In a prosthetic hand, a gearmotor swings the thumb about an axis parallel to the palm frame. This part holds the motor and the shaft's near bearing. Distances along the axis are from the thumb's centreline.

- Gearmotor: 12 mm round, front face at 12.5 mm. A bearing bush, 12 mm outside and 2.5 mm long, sits just before it.
- Frame: flat, 12 mm from the axis, 4.5 mm thick, with M2 x 8 countersunk screws from behind.
- Two limit switches, 3 x 3 x 1.1 mm, face a magnet that circles at 8 mm radius and ends at 9.5 mm. They sit at -32° and 180°, from the flat thumb's direction toward the palm side.
- The bent thumb passes 10.5 mm from the axis, and 8.7 mm from 12 mm onward.
- Load at the bush: 573 N across the axis, also away from the frame.
- 3 a year.

The bent thumb shapes this part. Up to 12 mm along the axis there is room for a 20.6 mm flange, and the switches need it. Beyond that the thumb's cover comes within 8.7 mm, so the body steps down to 17 mm. Both diameters leave 0.2 mm.

One reamed 12 mm bore takes bush and gearmotor, which keeps them in line. The body is 8.5 mm long, so 6 mm of it grips the motor. An M2.5 set screw through the 2.5 mm wall holds the motor and ends flush.

A foot 14 mm wide stands on the frame with two M2 threads, 9 mm apart. If the bush pulls away from the frame, the collar tips over its far edge: 573 x 7.25 / 4.25 / 2 = 489 N a screw, or 236 MPa. A pull at 30° to the frame is worse, as it tips the collar over one side of the foot. The load's lever is then 13.9 mm and the far screw's 11.5 mm, and that screw alone takes 573 x 13.9 / 11.5 = 693 N, or 335 MPa. Screws of class 10.9, which yield at 900 MPa, bear it.

Two slots, 3.2 mm wide and 1.2 mm deep, sink the switches into the front face. The part is milled from 7075-T6 and painted black.

The part in CadQuery (millimetres):

```python
"""Motor collar. The step lets the bent thumb pass; the two slots in its face take the limit switches."""

from math import cos, degrees, radians, sin
import cadquery as cq

LEAD_IN = 0.3
PITCH = {1.6: 0.35, 2: 0.4, 2.5: 0.45, 3: 0.5, 4: 0.7, 6: 0.75, 35: 1}
THUMB_AT = (-39, -11.5, 40.5)
OPPOSITION = 120
COLLAR_D, COLLAR_Y, COLLAR_L, COLLAR_FOOT, COLLAR_FLANGE_T, COLLAR_HUB_D, COLLAR_SCREW_ANGLE = 20.6, 10, 8.5, 14, 1.8, 17, 25
SWITCH = (3, 3, 1.1)
TRIP = 2
RING_MAGNET_R = 8
RING_MAGNET_ANGLE = 166
COLLAR_BUSH_L = 2.5
M4_Y = COLLAR_Y + COLLAR_BUSH_L
M4_D = 12
RIM_Y = 0.5
UP = (0, 0, 1)


def tapped(at, along, d, depth):
    """A tapped hole is drilled two pitches deeper than its thread."""
    mouth = cq.Workplane(cq.Plane(origin=at, normal=along))
    thread = mouth.circle(d / 2).extrude(depth)
    core = mouth.circle((d - PITCH[d]) / 2).extrude(depth + 2 * PITCH[d])
    return thread.union(core)


def plan(y):
    """The plane at y in which (x, z) are drawn; it extrudes toward -Y, to the thumb's centreline."""
    return cq.Workplane("XZ", origin=(0, y, 0))


RIM_Z = THUMB_AT[1] - RIM_Y
COLLAR_MIDDLE = COLLAR_Y + COLLAR_L / 2
COLLAR_SCREW_WAY = cq.Vector(cos(radians(COLLAR_SCREW_ANGLE)), 0, sin(radians(COLLAR_SCREW_ANGLE)))
TRIP_ANGLE = round(degrees(TRIP / RING_MAGNET_R))
COLLAR_SWITCH_ANGLES = (OPPOSITION + TRIP_ANGLE - RING_MAGNET_ANGLE, -TRIP_ANGLE - RING_MAGNET_ANGLE)  # opposed, flat
SWITCH_SLOT_W, SWITCH_SLOT_DEPTH = SWITCH[0] + 0.2, SWITCH[2] + 0.1

hub = plan(COLLAR_Y + COLLAR_L).circle(COLLAR_HUB_D / 2).extrude(COLLAR_L)
foot = (
    plan(COLLAR_Y + COLLAR_L)
    .moveTo(0, RIM_Z)
    .rect(COLLAR_FOOT, -RIM_Z, centered=(True, False))
    .extrude(COLLAR_L)
)
flange = plan(COLLAR_Y + COLLAR_FLANGE_T).circle(COLLAR_D / 2).extrude(COLLAR_FLANGE_T)
collar = hub.union(foot).union(flange)

for angle in COLLAR_SWITCH_ANGLES:
    slot = (
        plan(COLLAR_Y + SWITCH_SLOT_DEPTH)
        .transformed(rotate=(0, 0, angle))
        .rect(COLLAR_D, SWITCH_SLOT_W, centered=(False, True))
        .extrude(SWITCH_SLOT_DEPTH)
    )
    collar = collar.cut(slot)

collar = (
    collar.cut(plan(COLLAR_Y + COLLAR_L).circle(M4_D / 2).extrude(COLLAR_L))
    .faces(">Y")
    .edges(cq.selectors.RadiusNthSelector(0))
    .chamfer(LEAD_IN)
)

set_screw_at = COLLAR_SCREW_WAY * (COLLAR_HUB_D / 2) + cq.Vector(0, M4_Y + 2, 0)
collar = collar.cut(
    tapped(set_screw_at, COLLAR_SCREW_WAY * -1, 2.5, (COLLAR_HUB_D - M4_D) / 2 + 0.3)
)  # it bears on the gearhead's solid front flange
for x in (-4.5, 4.5):
    collar = collar.cut(tapped((x, COLLAR_MIDDLE, RIM_Z), UP, 2, 4.5))

result = collar
```
